In a hydraulic oil tank, hot foaming oil from the return must not run straight to the suction. A divider is wanted.

Tank inside: 264 mm wide, 454 mm long, 468 mm high, with walls of 3 mm steel. The divider stands across the width, 30 mm from the middle toward the return. The return lies 130 mm from the middle on one side, the suction 70 mm on the other. The level switch trips at about 290 mm above the floor.

Up to 35 L/min must pass at any level. The only drain is on the suction side, yet both sides must empty through it. The machine drives on ramps, so the oil surges. Volume: 30 a year.

The divider fills the 264 mm width and stands 320 mm high, 30 mm over the lowest working level. At that level no oil is to take the short way over the top.

Instead it passes at the floor. Both lower corners are cut off at 40 × 40 mm, which opens 2 × 800 mm². At 35 L/min the oil moves through them at about 0.36 m/s. With a flow coefficient of 0.6 for the sharp edges, that takes a head of (0.36 / 0.6)² / (2 × 9.81) = 0.018 m. The level switch hangs on the suction side, so when the oil there is down to 290 mm, the return side stands at 308 mm. A plate of 300 mm would be 8 mm too low for that, and some foaming oil would run over it; 320 mm leaves over 10 mm to spare. Because the openings reach the floor, the return side also drains to the plug. When the tank is fuller, oil can pass over the top as well.

The plate is 3 mm S235 like the tank's walls, laser-cut flat. It is welded along 184 mm of floor and 280 mm of each wall, which holds it against surging oil and ties the two long walls together.

CAD program (OpenSCAD, mm):

```openscad
// Tank baffle. Between return and suction; its lower corners let the oil pass and drain.
// The origin is on the tank's floor, in the middle of the plate; in the tank the plate stands at y = -30 from the middle, toward the return.

$fn = 96;

TANK_L = 270;
TANK_T = 3;
TANK_BAFFLE = [-30, 320];

x = TANK_L / 2 - TANK_T;
high = TANK_BAFFLE[1];

module baffle() {
    rotate([90, 0, 0])
        linear_extrude(TANK_T, center = true)
            polygon([[40 - x, 0], [x - 40, 0], [x, 40], [x, high], [-x, high], [-x, 40]]);
}

baffle();
```
